We need the upper bearing for a servo's output shaft, 50,000 a year.

Measured upward from the mouth of its seat in a glass-filled nylon cover:
- The seat is 6.2 mm across. From 1.87 mm up it narrows in a cone to 5.1 mm at 2.2 mm.
- The shaft's hardened, ground journal is 4.78 mm across and passes right through.
- A 5.6 mm shoulder on the shaft stands 0.1 mm below the mouth. It bears on this part when the shaft is pulled.

The shaft swings through 120° at up to 90 rpm, greased, with up to 67 N sideways at stall. Play at this bearing shows directly at the control arm, so keep it small. The part must stay put when the shaft is pulled upward or leaned on.

The journal is hardened steel and moves slowly, so a plain brass bush will do: 67 N on a bore of 4.8 x 2.05 mm is 6.8 MPa. C360 turns cleanly from bar, with seat and bore cut in one holding so that they share an axis.

The bore is 4.80 mm, which gives 0.02 mm of running play. Outside, it measures 6.25 mm, 0.05 mm over the seat, and is knurled to hold in the nylon. It fills the seat's full 2.2 mm. The top is coned to match the seat's shoulder, so a pull on the shaft pushes the bush against solid nylon and does not rely on the press fit. A 0.15 mm chamfer at the lower end of the bore leads the shaft in.

The part in CadQuery (millimetres):

```python
"""Output bush. Upper bearing of the output: knurled outside and pressed into the cover, up to the seat's shoulder"""

import cadquery as cq

DRILL_POINT = 0.3  # length of a 118 degree point, in diameters
SHAFT_HOLE_D = 5.1
BUSH_BORE = 4.8
BUSH_SEAT_D = 6.2
BUSH_PRESS = 0.05
BUSH_L = 2.2
BUSH_CHAMFER = 0.15


def section(points):
    """Half a section through the Z axis, from (diameter, z) corners."""
    return cq.Workplane("XZ").polyline([(d / 2, z) for d, z in points]).close()


outer = BUSH_SEAT_D + BUSH_PRESS
bush = section(
    [
        (BUSH_BORE + 2 * BUSH_CHAMFER, 0),
        (outer, 0),
        (outer, BUSH_L - DRILL_POINT * (outer - SHAFT_HOLE_D)),
        (SHAFT_HOLE_D, BUSH_L),
        (BUSH_BORE, BUSH_L),
        (BUSH_BORE, BUSH_CHAMFER),
    ]
).revolve(360, (0, 0, 0), (0, 1, 0))

result = bush
```
